A motor reads its shaft angle with a small magnet that turns in front of a sensor. We need the carrier that joins the magnet to the shaft.

Datum: the shoulder at the root of the shaft's end stub, measured rearward.
- The steel stub is 7.97 mm across and 7 mm long.
- The magnet is a disc, 6 mm across and 2.5 mm thick, magnetised across its diameter. Its outer face must lie at 11 mm.
- The sensor's board begins at 13.5 mm.
- The part turns inside a fixed 20 mm hole.
- Steel must not touch the magnet or it will draw off the field.
- Speed is 3000 rpm, with no torque but its own inertia; up to about 105 C.
- Quantity: 20,000 a year.

The magnet must run centrally and its field must not leak into the shaft. Free-cutting brass is non-magnetic and turns quickly, and a lathe makes both bores coaxial with little effort.

The hub is 12 mm across, which leaves 4 mm all round in the fixed hole, and 11 mm long, so a magnet flush with its end lies where the sensor wants it. The 8 mm bore has 0.03 mm of play on the stub for retaining compound. It is 7.5 mm deep, so the hub seats on the shoulder and not on the stub's end.

The magnet's pocket is 6.05 mm across and 2.5 mm deep. A 1 mm web with a 5 mm hole remains between the bores and gives the magnet a ledge. The steel ends 1.5 mm short of the magnet.

The part in OpenSCAD (millimetres):

```openscad
// Encoder hub. Carries the sensor's magnet, and keeps the steel shaft away from it.

$fn = 96;

STUB_D = 8;
ENCODER_HUB_D = 12;
ENCODER_HUB_L = 11;
SENSOR_MAGNET = [6, 2.5];  // diameter, thickness
HUB_BORE_L = 7.5;
HUB_HOLE = 5;
MAGNET_PLAY = 0.05;
CHAMFER = 0.3;
eps = 0.01;

module body() {
    r = ENCODER_HUB_D / 2;
    rotate_extrude()
        polygon([
            [0, 0],
            [r - CHAMFER, 0],
            [r, CHAMFER],
            [r, ENCODER_HUB_L - CHAMFER],
            [r - CHAMFER, ENCODER_HUB_L],
            [0, ENCODER_HUB_L]
        ]);
}

module shaft_bore() {
    translate([0, 0, -eps])
        cylinder(d = STUB_D, h = HUB_BORE_L + eps);
    // lead-in chamfer
    translate([0, 0, -eps])
        cylinder(r1 = STUB_D / 2 + CHAMFER + eps, r2 = STUB_D / 2 - eps, h = CHAMFER + 2 * eps);
}

module magnet_pocket() {
    translate([0, 0, ENCODER_HUB_L - SENSOR_MAGNET[1]])
        cylinder(d = SENSOR_MAGNET[0] + MAGNET_PLAY, h = SENSOR_MAGNET[1] + eps);
}

difference() {
    body();
    shaft_bore();
    magnet_pocket();
    translate([0, 0, -1])
        cylinder(d = HUB_HOLE, h = ENCODER_HUB_L + 2);
}
```
